This gear brings the drive of a toy gearbox out to the shafts below it and through the left side wall; all places here are distances to the left of the gearbox's middle plane. It is pushed by hand on to a 2.0 mm steel axle that is squared to 1.4 mm from 3.0 to 9.5 mm, turns in a 7.0 mm hole in the wall from 19 to 24 mm, meshes with a 26-tooth gear (module 1, 20°, shift -0.3, teeth from 6.4 to 9.3 mm, beside them a 28 mm flange from 4.8 to 6.4 mm) centred 23.5 mm away, and takes a hexagon rod of 3.2 mm across flats, 5.5 mm deep, from outside. At 81 rpm it carries up to 9.5 N·mm, a loose gear's hub begins 2.0 mm to the right of the plane, an arm swings past at 31.25 mm, and we need 200,000 a year.

The centre distance fixes the teeth: 2 x 23.5 - 26 = 21. Gear, collar and journal are one acetal moulding, so the gear runs true with its bearing and needs no second joint.

The teeth span 7.3 to 11.3 mm, which keeps them 0.9 mm off their partner's flange, and overlap its teeth by 2.0 mm, enough for 9.5 / 10.5 = 0.9 N. An 8.6 mm collar stops 0.25 mm short of the wall. The journal is 6.8 mm where it enters the straight part of the 7.0 mm hole and tapers slightly for draft, ending at 30.5 mm, clear of the arm.

Inside, a round bore steps down to a square at 3.0 mm. That step meets the axle's shoulder and sets the gear's place, and ribs grip both round and square. The hub ends 0.6 mm short of the loose gear, more than the shaft's end play. The outer end has a ribbed hexagon socket for the rod. The gate is on that free end, away from teeth and bearing.

The model, in build123d:

```python
"""Output gear. z = 0 is the gearbox's middle plane, and left is -z. Pushed on the axle's square end by hand, with about 35 N, until the step in its bore meets the axle's shoulder. Ribs grip the square and the round."""

import math
from build123d import *

FIT = 0.06  # interference over the round ribs, below yield; their steel is tuned to the axle and the rod at the first shots
CRUSH = 0.2  # interference over the fine ribs, twice the tolerance of steel that is not tuned
ROUND_RIB, CRUSH_RIB, RIB_RAMP = (0.35, 1.5), (0.5, 0.7), 0.6  # a rib's height and foot, and its lead-in
RIB_TOP = {FIT: 0.02, CRUSH: 0.05}  # what comes off a rib's crest, so that it bears on a land
RELIEF, SLIP = 0.2, 0.1  # play between the ribs: of the round axle, and of its square or the hexagon rod
PLAY = 0.25  # end play of what turns
LEAD = 0.4  # lead-in chamfer
LAND = 2.9  # the length of a socket that has no draft
DRAFT = 1.0
DEEP_DRAFT = 0.6
BODY_X = 24
SOCKET_DEPTH = 5.5
COARSE = 1.0
PRESSURE = 20
PINION_TEETH = 10
OUTPUT_TEETH = 21
COARSE_SHIFT = 0.3
BACKLASH = 0.18  # of a pair, in modules
STEEL_D = 2.0
AXLE_Z = (-9.5, -3, 9.1, 9.9, 18)  # square end, its shoulder, the collar's two faces, knurled end
AXLE_SQUARE = 1.4
GEAR_HUB = 4.6
CROWN_HUB_Z, HUB_GAP = 2, 0.6  # where the loose gear's hub begins, and the gap to it, which the shaft's end play never closes
OUTPUT_Z, OUTPUT_POCKET = (-11.3, -7.3), 2.2
BEARING_D, BEARING_Z, BEARING_PLAY, COLLAR_D, OUTPUT_END = 7.0, 19, 0.2, 8.6, 30.5
TIP_FLATS = 3.2


def polar(r, angle, centre=(0, 0)):
    return centre[0] + r * math.cos(math.radians(angle)), centre[1] + r * math.sin(math.radians(angle))


def level(z):
    return Plane.XY.offset(z)


def outline(points, plane=Plane.XY, radius=0):
    with BuildSketch(plane) as sketch:
        with BuildLine():
            Polyline(*points, close=True)
        make_face()
        if radius:
            fillet(sketch.vertices(), radius)
    return sketch.sketch


def discs(d, centres, z):
    with BuildSketch(level(z)) as sketch:
        with Locations(*centres):
            Circle(d / 2)
    return sketch.sketch


def hexagon(flats, z):
    with BuildSketch(level(z)) as sketch:
        RegularPolygon(flats / 2, 6, major_radius=False)
    return sketch.sketch


def turned(profile):
    """A half section of (radius, z) points, to revolve about z."""
    return outline(profile, Plane.XZ)


def raise_to(sketch, height, lean=0.0, mode=Mode.ADD):
    """Extrudes a level sketch up or down; with an angle of draft it narrows on its way."""
    way = (0, 0, math.copysign(1, height))
    for face in sketch.faces():
        with BuildPart() as feature:
            extrude(face, abs(height), dir=way)
            if lean:
                draft(feature.faces().sort_by(Axis.Z)[1:-1], Plane(face.center(), z_dir=way), lean)
        add(feature.part, mode=mode)


def sockets(d, centres, z0, z1, far_lead=False, lead=LEAD):
    """Holes from z0 to z1: a lead-in, draft, and a straight land at the far end. With a lead-in at both ends they are straight."""
    way, r = math.copysign(1, z1 - z0), d / 2
    entry = 0 if far_lead else round(abs(z1 - z0) - lead - LAND, 3)
    mouth = r + slope(max(entry, 0), DEEP_DRAFT)
    near = [(mouth + lead, z0), (mouth, z0 + way * lead), *([(r, z1 - way * LAND)] if entry > 0 else [])]
    far = [(r, z1 - way * lead), (r + lead, z1)] if far_lead else [(r, z1)]
    with BuildPart() as pin:
        revolve(turned([(0, z0), *near, *far, (0, z1)]))
    with Locations(*centres):
        add(pin.part, mode=Mode.SUBTRACT)


def hex_bore(flats, z0, z1, lead=LEAD):
    """The room of such a hole for a hexagon rod of this size, which slides in it."""
    way = math.copysign(1, z1 - z0)
    entry = abs(z1 - z0) - lead - LAND
    mouth = flats + SLIP + 2 * slope(entry, DEEP_DRAFT)
    with BuildPart() as bore:
        raise_to(hexagon(mouth + 2 * lead, z0), way * lead, 45)
        raise_to(hexagon(mouth, z0 + way * lead), way * entry, DEEP_DRAFT)
        raise_to(hexagon(flats + SLIP, z1 - way * LAND), way * LAND)
    return bore.part


def hex_socket(flats, z0, z1, lead=LEAD):
    """A hexagon hole that grips the rod by three round ribs on its land."""
    add(hex_bore(flats, z0, z1, lead), mode=Mode.SUBTRACT)
    grip_ribs(round_bore(flats, (30, 150, 270), FIT), z1 - math.copysign(LAND, z1 - z0), z1, FIT)


def rib_section(fit, z):
    """A round rib or a fine one, with its crest on the origin, pointing to +x."""
    high, foot = CRUSH_RIB if fit == CRUSH else ROUND_RIB
    points = (-high, foot / 2), (0, 0), (-high, -foot / 2)
    with BuildSketch(level(z)) as sketch:
        with BuildLine():
            (Polyline if fit == CRUSH else ThreePointArc)(*points)
            Line(points[2], points[0])
        make_face()
    return sketch.sketch


def grip_ribs(edges, z0, z1, fit=CRUSH, ramp=RIB_RAMP):
    """Ribs from z0, where a ramp leads on to them, to z1. Each is given by the place of its crest and the way that it points."""
    way = math.copysign(1, z1 - z0)
    with BuildPart() as rib:
        raise_to(rib_section(fit, z0), z1 - z0)
        if ramp:
            split(bisect_by=Plane((0, 0, z0 + way * ramp), z_dir=(-ramp, 0, way * 0.3)))
    with Locations(*[Pos(*at) * Rot(0, 0, angle) for at, angle in edges]):
        add(rib.part)


def round_bore(shaft, angles, fit=CRUSH):
    return [(polar((shaft - fit) / 2, angle), angle + 180) for angle in angles]


def bore_ribs(shaft, angles, z0, z1):
    """Round ribs in a hole, topped to grip a round shaft of this size."""
    grip_ribs(round_bore(shaft - 2 * RIB_TOP[FIT], angles, FIT), z0, z1, FIT)
    raise_to(discs(shaft - FIT, [(0, 0)], z0), z1 - z0, mode=Mode.SUBTRACT)


def slope(length, lean=DRAFT):
    return length * math.tan(math.radians(lean))


def half_tooth(module, teeth, shift, r):
    """Half the angle of an involute tooth at radius r, in radians."""
    pressure = math.radians(PRESSURE)
    local = math.acos(min(module * teeth / 2 * math.cos(pressure) / r, 1))
    at_pitch = (math.pi / 2 + 2 * shift * math.tan(pressure) - BACKLASH / 2) / teeth
    return at_pitch + math.tan(pressure) - pressure - math.tan(local) + local


def tip_radius(module, teeth, shift):
    return module * (teeth / 2 + shift + (0.9 if teeth <= PINION_TEETH else 1))  # small pinions are topped, to keep a land


def spur(module, teeth, shift, z, turn=0):
    """Outline of an involute gear with one tooth on +x."""
    root, tip = module * (teeth / 2 + shift - 1.25), tip_radius(module, teeth, shift)
    start = max(root, module * teeth / 2 * math.cos(math.radians(PRESSURE)))
    radii = (root, (start + tip) / 2, tip) if start - root < 0.3 * module else (root, module * (teeth / 2 + shift), tip)
    flank = [(r, math.degrees(half_tooth(module, teeth, shift, r))) for r in radii]
    with BuildSketch(level(z)) as sketch:
        with BuildLine():
            for k in range(teeth):
                middle = turn + 360 * k / teeth
                rising = [polar(r, middle - a) for r, a in flank]
                falling = [polar(r, middle + a) for r, a in reversed(flank)]
                ThreePointArc(*rising)
                Line(rising[-1], falling[0])
                ThreePointArc(*falling)
                Line(falling[-1], polar(root, middle + 360 / teeth - flank[0][1]))
        make_face()
    return sketch.sketch


def output_stub(start):
    """Half section of a collar from start to the housing, and of the journal that stands out beyond it."""
    stop = BEARING_Z - PLAY
    r = (BEARING_D - BEARING_PLAY) / 2 + slope(BODY_X - LAND - stop, DEEP_DRAFT)
    end = r - slope(OUTPUT_END - stop, DEEP_DRAFT)
    return [(COLLAR_D / 2, start), (COLLAR_D / 2 - slope(stop - start), stop), (r, stop), (end, OUTPUT_END - 0.3), (end - 0.3, OUTPUT_END), (0, OUTPUT_END)]


def square_end(flats, across_corners, z):
    with BuildSketch(level(z)) as sketch:
        Rectangle(flats, flats)
        Circle(across_corners / 2, mode=Mode.INTERSECT)
    return sketch.sketch


z0, z1 = OUTPUT_Z
hub_end, step, floor, flats = CROWN_HUB_Z - HUB_GAP, AXLE_Z[1], AXLE_Z[0] - 0.5, (0, 90, 180, 270)
with BuildPart() as gear:
    raise_to(spur(COARSE, OUTPUT_TEETH, COARSE_SHIFT, z0), z1 - z0)
    raise_to(discs(COARSE * OUTPUT_TEETH - 5, [(0, 0)], z1), -OUTPUT_POCKET, mode=Mode.SUBTRACT)
    raise_to(discs(GEAR_HUB + 0.4, [(0, 0)], z1 - OUTPUT_POCKET), hub_end - z1 + OUTPUT_POCKET, DRAFT)
    revolve(turned([(r, -z) for r, z in [(0, -z0), *output_stub(-z0)]]))
    sockets(STEEL_D + RELIEF, [(0, 0)], hub_end, step)
    bore_ribs(STEEL_D, flats, step + LAND, step)
    raise_to(square_end(AXLE_SQUARE + SLIP + 2 * slope(step - floor, DEEP_DRAFT), STEEL_D + RELIEF, step), floor - step, DEEP_DRAFT, Mode.SUBTRACT)
    grip_ribs(round_bore(AXLE_SQUARE, flats), floor + LAND, floor)
    hex_socket(TIP_FLATS, -OUTPUT_END, SOCKET_DEPTH - OUTPUT_END)
    raise_to(discs(TIP_FLATS - 0.4, [(0, 0)], SOCKET_DEPTH - OUTPUT_END), OUTPUT_END - SOCKET_DEPTH + floor, DEEP_DRAFT, Mode.SUBTRACT)

result = gear.part
```
